This is the upper housing of a waterproof steering servo. It hangs the servo in the car and closes the gear room. Datum: lower joint face z 0, output axis x 0, motor end +x.

- Tray: underside of the mounting at z 4.5; four 5.5 mm grommets on 74.6 x 17.6, centred on x 18; opening 67 x 31
- Output shaft 8 mm, top at z 28.7, upper 6 mm free for the arm, which pulls sideways with 118 N at z 26.7; bearing 8 x 14 x 4 from z 15.6; O-ring 7.8 x 1.2 above it
- Output gear 24.8 across, z 4.9 to 10.9; its dog, radius 7.2 to 10.4 and 2.6 wide, reaches z 15.2 and must stop 95° either side of −x, at 420 N
- 3 mm pin at x 16.1, ending at z 17.1, in a 5.5 mm bush from z 14, 300 N; 22.5 mm gear around it, z 11.6 to 15.1, with a 10 mm recess for the bush's seat from z 13.7 up
- 2 mm pin at x 29.85, ending at z 18.1; the gear on it is 22.5 mm across from z 1.5 to 4.5, then 13 mm to z 9.4 and 6.9 mm to z 15.4
- 48 x 1 O-ring in the joint, in a groove of the case below, along a 62.6 x 26.6 octagon with 7.7 mm corners; inside it that case's lip, 61.3 x 25.3, rises to z 1.2; four 2.5 mm screws outside the ring, from below, reaching z 8.1, x −12 and 48, y ±12; 3.5 mm dowels, 2 mm proud, round those at (−12, −12) and (48, 12)
- Label 14.8 x 15.6, 0.15 thick, on the roof
- IP67; 20,000 a year

The tray, the bearing and the stops all load this piece, so it is moulded in glass-filled PA6. The mould parts under the ears, where the case is widest at 66 x 30 mm, and the walls lean in from there.

Each ear is 3.5 mm thick, with two keyhole slots for the grommets and a 2.1 mm high rib that stiffens it.

The general roof is 1.8 mm thick, with its top at z 18. The 2 mm pin ends just above that, so its seat runs up into the raised label pad, whose top is at z 19.5. A stepped boss holds the bearing, with the O-ring's recess directly above.

Two lugs hang from the roof to meet the dog. They are 4.4 mm thick, which leaves about 0.6 mm to the 22.5 mm gear, and they run out into the long walls for support.

The screws form their own threads in blind pilot holes, so they open no path through the roof.

The part in CadQuery (millimetres):

```python
"""Top case. Here the output axis is at x -18 and the lower joint face at z 38.5: take 18 from the brief's x and add 38.5 to its z."""

import cadquery as cq
from math import radians, sqrt, tan

CASE_L, CASE_W, CASE_R = 66, 30, 2
DRAFT, SHOW_DRAFT, WALL_DRAFT, FIELD_DRAFT = 0.5, 1, 1.5, 15
TOP_JOINT_Z = 38.5
ROOF_Z = 56.5
ROOF_T, ROOF_EDGE_R, BOSS_EDGE_R, FIELD_EDGE_R, SEAM_CHAMFER = 1.8, 0.25, 0.4, 0.2, 0.2
INSIDE_R, STEP_WALL_X = 0.6, 23.6
CEILING_Z = ROOF_Z - ROOF_T
STEP_X, STEP_Z, STEP_R = 26.2, 50, 1.5
FIELD_W, FIELD_H, FIELD_R = 27.2, 0.4, 1
FIELD_X, STEP_FIELD_X, STEP_FIELD_H = (-31.7, 25.4), (25.8, 31.9), 0.4
PAD_X, PAD_Y, PAD_Z, PAD_KNEE_X, PAD_R, PAD_MOAT = (-3.6, 25.4), (-13.9, 5.4), 58, 20.6, 1.2, 1
PAD_CORE_X, PAD_CORE_Y, PAD_CORE_Z = (3, 20), (-11.6, 2), 56
LABEL_AT = (9.8, -4.3)
LABEL_L = 14.8
LABEL_W = 15.6
LABEL_R = 0.8
LABEL_RECESS = 0.2
DIMPLE_AT, DIMPLE_D, DIMPLE_H = (4.8, -0.5), 2.4, 0.3
BOSS_D, BOSS_Z, BOSS_STEP_D, BOSS_STEP_Z, BOSS_BORE = 18.5, 60.2, 14.8, 60.7, 8.4
EAR_L, EAR_Z, EAR_T = 82.4, 43, 3.5
SLOT_PITCH, SLOT_D, SLOT_THROAT = (74.6, 17.6), 5.5, 3.6
RIB_W, RIB_H, RIB_NOSE_ANGLE = 2.6, 2.1, 50
SEAL_L = 62.6
SEAL_W = 26.6
SEAL_CORNER = 7.7
SEAL_R = 2.5
GROOVE_W = 1.3
LIP_PLAY = 0.1
LEAD_IN = 0.3
WALL_LINE = -GROOVE_W / 2 + LIP_PLAY
SCREW_PITCH = (60, 24)
SCREW_PILOT = 2.1
SCREW_HOLE = 2.8
DOWEL_D = 3.5
DOWEL_PROUD = 2
DOWEL_SLIP = 0.01
DOWELS_AT = [(i * SCREW_PITCH[0] / 2, i * SCREW_PITCH[1] / 2) for i in (-1, 1)]
# Gears as (module, count)
PINION_AB, WHEEL_BC = (0.5, 11), (0.5, 44)
PINION_C, OUTPUT_WHEEL = (0.7, 12), (0.7, 34)


def centres(pinion, wheel):
    return pinion[0] * (pinion[1] + wheel[1]) / 2


OUTPUT_X = -18
CENTRE_X = OUTPUT_X + centres(PINION_C, OUTPUT_WHEEL)
SECOND_X = CENTRE_X + centres(PINION_AB, WHEEL_BC)
TRAVEL = 95  # degrees each way, from centre to stop
END_PLAY = 0.1
GEAR_A_Z = 37.4
PINION_A_L = 6
WHEEL_B_Z = 40
BELL_H = 7.9
PINION_B_L, PINION_B_SEAT = 9, 3
PINION_B_Z = WHEEL_B_Z + BELL_H - PINION_B_SEAT
PINION_C_Z = GEAR_A_Z + PINION_A_L + END_PLAY
PINION_C_L = 8.9
CENTRE_PIN_D, CENTRE_PIN_L, CENTRE_PIN_Z, CENTRE_PIN_FLOAT, PIN_POCKET_R = 3, 21.8, 33.8, 0.2, 0.35
SECOND_PIN_D, SECOND_PIN_L, SECOND_PIN_Z, SECOND_PIN_FLOAT = 2, 15.8, 40.8, 0.3
INSERT_D = 5.5
INSERT_L = 3
INSERT_PROUD = 0.3
INSERT_BOSS_D = 8.4
TOP_INSERT_Z = PINION_C_Z + PINION_C_L + END_PLAY
PLASTIC_PRESS = 0.05
PIN_SLIP = 0.02
PIN_CLEAR = 0.12
PIN_BOSS_D = 5.6
OUTPUT_Z = 43.4
OUTPUT_T = 6
SHOULDER_H = 10.5
TOP_BEARING_D, TOP_BEARING_T, TOP_BEARING_RELIEF = 14, 4, 12.4
BEARING_PRESS = 0.02
OUTPUT_FLOAT = 0.2
RELIEF_H = 0.3
TOP_BEARING_Z = OUTPUT_Z + SHOULDER_H + OUTPUT_FLOAT
SHAFT_RING_SEAT_D = 10.05
SHAFT_RING_SEAT_H = 1.6
DOG_W = 2.6
LUG_T, LUG_R, LUG_Z = 4.4, (7.2, 13.6), 50.4


def level(z, x=0, y=0):
    return cq.Workplane("XY", origin=(x, y, z))


def lean(height, angle=DRAFT):
    """How far a drafted wall moves over its height."""
    return height * tan(radians(angle))


def panel(xs, ys, radius=0):
    """A rectangle between two x and two y."""
    outline = cq.Sketch().push([(sum(xs) / 2, sum(ys) / 2)]).rect(xs[1] - xs[0], ys[1] - ys[0]).reset()
    if radius:
        outline = outline.vertices().fillet(radius).reset()
    return outline


def seal_line(out=0):
    """The octagon of the case seals, moved outward."""
    return (
        cq.Sketch()
        .rect(SEAL_L + 2 * out, SEAL_W + 2 * out)
        .vertices()
        .chamfer(SEAL_CORNER + out * (2 - sqrt(2)))
        .reset()
        .vertices()
        .fillet(SEAL_R + out)
        .reset()
    )


def half_section(points):
    """A turned outline through (diameter, z) points, ready to revolve."""
    return cq.Workplane("XZ").polyline([(d / 2, z) for d, z in points]).close()


def cone(bottom_r, top_r, height, *points):
    """Upright cones, standing on the given points."""
    solid = cq.Solid.makeCone(bottom_r, top_r, height)
    return cq.Workplane("XY").pushPoints(points).eachpoint(lambda loc: solid.moved(loc))


# Shell: widest at the underside of the ears, where the mould parts.
CASE_Y = (-CASE_W / 2, CASE_W / 2)
plan = panel((-CASE_L / 2, CASE_L / 2), CASE_Y, CASE_R)
case = (
    level(EAR_Z)
    .placeSketch(plan)
    .extrude(TOP_JOINT_Z - EAR_Z, taper=DRAFT)
    .faces("<Z")
    .edges()
    .chamfer(SEAM_CHAMFER)
)
case = case.union(level(EAR_Z).placeSketch(plan).extrude(STEP_Z - EAR_Z, taper=WALL_DRAFT))
tower = (
    panel((-CASE_L / 2, STEP_X), CASE_Y)
    .vertices(">X")
    .fillet(STEP_R)
    .reset()
    .vertices("<X")
    .fillet(CASE_R)
    .reset()
)
case = case.union(level(EAR_Z).placeSketch(tower).extrude(ROOF_Z - EAR_Z, taper=WALL_DRAFT))
case = case.faces(">Z").edges().fillet(ROOF_EDGE_R)

# Ears, flush with the sides, with keyhole slots and a rib each.
ears = level(EAR_Z).placeSketch(panel((-EAR_L / 2, EAR_L / 2), CASE_Y, CASE_R)).extrude(EAR_T, taper=WALL_DRAFT)
slots = level(EAR_Z + EAR_T).rarray(*SLOT_PITCH, 2, 2).circle(SLOT_D / 2).extrude(-EAR_T, taper=SHOW_DRAFT)
throats = (
    level(EAR_Z + EAR_T)
    .rarray(EAR_L, SLOT_PITCH[1], 2, 2)
    .rect(EAR_L - SLOT_PITCH[0], SLOT_THROAT)
    .extrude(-EAR_T, taper=SHOW_DRAFT)
)
case = case.union(ears).cut(slots).cut(throats)
rib_x = (EAR_L - 0.3) / 2
rib_top_x = rib_x - RIB_H / tan(radians(RIB_NOSE_ANGLE))
ribs = (
    cq.Workplane("XZ", origin=(0, 0, EAR_Z + EAR_T))
    .polyline([(-rib_x, 0), (rib_x, 0), (rib_top_x, RIB_H), (-rib_top_x, RIB_H)])
    .close()
    .extrude(RIB_W / 2, both=True)
    .faces(">Z")
    .edges()
    .fillet(ROOF_EDGE_R)
)
case = case.union(ribs)

# Raised fields on roof and step.
moat_x, moat_y = PAD_X[0] - PAD_MOAT, PAD_Y[1] + PAD_MOAT
field = (
    cq.Sketch()
    .polygon([
        (FIELD_X[0], -FIELD_W / 2),
        (moat_x, -FIELD_W / 2),
        (moat_x, moat_y),
        (FIELD_X[1], moat_y),
        (FIELD_X[1], FIELD_W / 2),
        (FIELD_X[0], FIELD_W / 2),
        (FIELD_X[0], -FIELD_W / 2),
    ])
    .vertices("<X or >Y")
    .fillet(FIELD_R)
    .reset()
    .vertices(cq.selectors.NearestToPointSelector((moat_x, moat_y, 0)))
    .fillet(PAD_R + PAD_MOAT / 2)
    .reset()
)
case = case.union(
    level(ROOF_Z).placeSketch(field).extrude(FIELD_H, taper=FIELD_DRAFT).faces(">Z").edges().fillet(FIELD_EDGE_R)
)
shelf = panel(STEP_FIELD_X, (-FIELD_W / 2, FIELD_W / 2)).vertices(">X").fillet(FIELD_R).reset()
case = case.union(
    level(STEP_Z).placeSketch(shelf).extrude(STEP_FIELD_H, taper=FIELD_DRAFT).faces(">Z").edges().fillet(FIELD_EDGE_R)
)

# Label pad with its sloped end, the label's recess and a dimple under the label.
foot = panel(PAD_X, PAD_Y).vertices("<X").fillet(PAD_R).reset()
slope = (
    cq.Workplane("XZ")
    .polyline([(PAD_KNEE_X, PAD_Z), (PAD_X[1], ROOF_Z + 0.1), (STEP_X, ROOF_Z + 0.1), (STEP_X, PAD_Z)])
    .close()
    .extrude(CASE_W, both=True)
)
pad = level(ROOF_Z).placeSketch(foot).extrude(PAD_Z - ROOF_Z, taper=FIELD_DRAFT / 2).cut(slope)
pad = pad.faces(">Z").edges().fillet(ROOF_EDGE_R)
label = (
    level(PAD_Z - LABEL_RECESS, *LABEL_AT)
    .rect(LABEL_L + 0.4, LABEL_W + 0.4)
    .extrude(LABEL_RECESS)
    .edges("|Z")
    .fillet(LABEL_R + 0.2)
)
dimple = cone(DIMPLE_D / 2 - DIMPLE_H, DIMPLE_D / 2, DIMPLE_H, (*DIMPLE_AT, PAD_Z - LABEL_RECESS - DIMPLE_H))
case = case.union(pad.cut(label).cut(dimple))

# Two-step shaft boss.
boss = (
    level(ROOF_Z, OUTPUT_X)
    .circle(BOSS_D / 2)
    .extrude(BOSS_Z - ROOF_Z, taper=SHOW_DRAFT)
    .faces(">Z")
    .edges()
    .fillet(BOSS_EDGE_R)
)
boss_step = (
    level(BOSS_Z, OUTPUT_X)
    .circle(BOSS_STEP_D / 2)
    .extrude(BOSS_STEP_Z - BOSS_Z, taper=FIELD_DRAFT)
    .faces(">Z")
    .edges()
    .fillet(FIELD_EDGE_R)
)
case = case.union(boss.union(boss_step))

# Gear room
under_step = (
    cq.Workplane("XZ")
    .polyline([
        (STEP_WALL_X, STEP_Z - ROOF_T),
        (CASE_L, STEP_Z - ROOF_T),
        (CASE_L, CEILING_Z),
        (STEP_WALL_X - lean(ROOF_Z - STEP_Z, SHOW_DRAFT), CEILING_Z),
    ])
    .close()
    .extrude(CASE_W, both=True)
)
room = level(TOP_JOINT_Z).placeSketch(seal_line(WALL_LINE)).extrude(CEILING_Z - TOP_JOINT_Z, taper=DRAFT).cut(under_step)
case = case.cut(room.faces(">Z").edges().fillet(INSIDE_R))
case = case.cut(
    level(CEILING_Z).placeSketch(panel(PAD_CORE_X, PAD_CORE_Y, 1)).extrude(PAD_CORE_Z - CEILING_Z, taper=FIELD_DRAFT)
)

# Bosses for the bearing and the two pins, and the two stop lugs, whose faces lie flat against the dog
case = case.union(level(TOP_BEARING_Z, OUTPUT_X).circle(BOSS_D / 2 - 0.5).extrude(CEILING_Z - TOP_BEARING_Z))
case = case.union(
    cone(INSERT_BOSS_D / 2, INSERT_BOSS_D / 2 + 0.1, CEILING_Z - TOP_INSERT_Z - INSERT_PROUD,
         (CENTRE_X, 0, TOP_INSERT_Z + INSERT_PROUD))
)
case = case.union(
    cone(PIN_BOSS_D / 2, PIN_BOSS_D / 2 + 0.1, PAD_CORE_Z - PINION_B_Z - PINION_B_L,
         (SECOND_X, 0, PINION_B_Z + PINION_B_L + 2 * END_PLAY))
)
face = lean(CEILING_Z - OUTPUT_Z - OUTPUT_T) - DOG_W / 2
lug = (
    level(CEILING_Z, OUTPUT_X)
    .placeSketch(panel(LUG_R, (face - LUG_T, face)))
    .extrude(LUG_Z - CEILING_Z, taper=DRAFT)
    .rotate((OUTPUT_X, 0, 0), (OUTPUT_X, 0, 1), 180 - TRAVEL)
)
case = case.union(lug).union(lug.mirror("XZ"))

# Bearing seat, seal recess and shaft hole
seat, top = TOP_BEARING_D - BEARING_PRESS, TOP_BEARING_Z + TOP_BEARING_T
bore = [(0, TOP_BEARING_Z), (seat + 2 * LEAD_IN, TOP_BEARING_Z), (seat, TOP_BEARING_Z + LEAD_IN), (seat, top), (TOP_BEARING_RELIEF, top),
        (TOP_BEARING_RELIEF, top + RELIEF_H / 2), (SHAFT_RING_SEAT_D + LEAD_IN, top + RELIEF_H / 2), (SHAFT_RING_SEAT_D, top + RELIEF_H),
        (SHAFT_RING_SEAT_D, top + SHAFT_RING_SEAT_H), (BOSS_BORE, top + SHAFT_RING_SEAT_H), (BOSS_BORE, BOSS_STEP_Z), (0, BOSS_STEP_Z)]
case = case.cut(half_section(bore).revolve(360, (0, 0, 0), (0, 1, 0)).translate((OUTPUT_X, 0, 0)))

# Pin seats; the centre pin's pocket comes close to the pad's moat, and is rounded to leave a wall there
pocket = (
    level(CENTRE_PIN_Z + CENTRE_PIN_L + CENTRE_PIN_FLOAT - INSERT_L, CENTRE_X)
    .circle((CENTRE_PIN_D + PIN_CLEAR) / 2)
    .extrude(INSERT_L)
    .faces(">Z")
    .edges()
    .fillet(PIN_POCKET_R)
)
case = case.cut(pocket)
case = case.cut(level(TOP_INSERT_Z, CENTRE_X).circle((INSERT_D - PLASTIC_PRESS) / 2).extrude(INSERT_L))
case = case.cut(
    cone(INSERT_D / 2 + LEAD_IN, INSERT_D / 2 - LEAD_IN, 2 * LEAD_IN, (CENTRE_X, 0, TOP_INSERT_Z + INSERT_PROUD))
)
case = case.cut(
    level(SECOND_PIN_Z, SECOND_X).circle((SECOND_PIN_D + PIN_SLIP) / 2).extrude(SECOND_PIN_L + SECOND_PIN_FLOAT)
)
case = case.cut(
    cone(SECOND_PIN_D / 2 + LEAD_IN, SECOND_PIN_D / 2 - LEAD_IN, 2 * LEAD_IN,
         (SECOND_X, 0, PINION_B_Z + PINION_B_L + 2 * END_PLAY))
)

# Pilot holes, which core out the corners up to the roof
for side, end in ((-1, CEILING_Z), (1, STEP_Z - ROOF_T)):
    screws = [(side * SCREW_PITCH[0] / 2, y * SCREW_PITCH[1] / 2, TOP_JOINT_Z) for y in (-1, 1)]
    case = case.cut(
        cone(SCREW_PILOT / 2 + 0.05, SCREW_PILOT / 2 + 0.05 - lean(end - TOP_JOINT_Z), end - TOP_JOINT_Z, *screws)
    )
    case = case.cut(cone(SCREW_HOLE / 2, SCREW_PILOT / 2 - 0.05, 0.6, *screws))

# Sockets of the dowels
socket, depth = DOWEL_D + DOWEL_SLIP, DOWEL_PROUD + END_PLAY
case = case.cut(level(TOP_JOINT_Z).pushPoints(DOWELS_AT).circle(socket / 2).extrude(depth))
case = case.cut(
    cone(socket / 2 + LEAD_IN, socket / 2 - LEAD_IN, 2 * LEAD_IN, *[(x, y, TOP_JOINT_Z) for x, y in DOWELS_AT])
)
case = case.cut(
    cone(SCREW_HOLE / 2, SCREW_PILOT / 2 - 0.05, LEAD_IN, *[(x, y, TOP_JOINT_Z + depth) for x, y in DOWELS_AT])
)

result = case
```
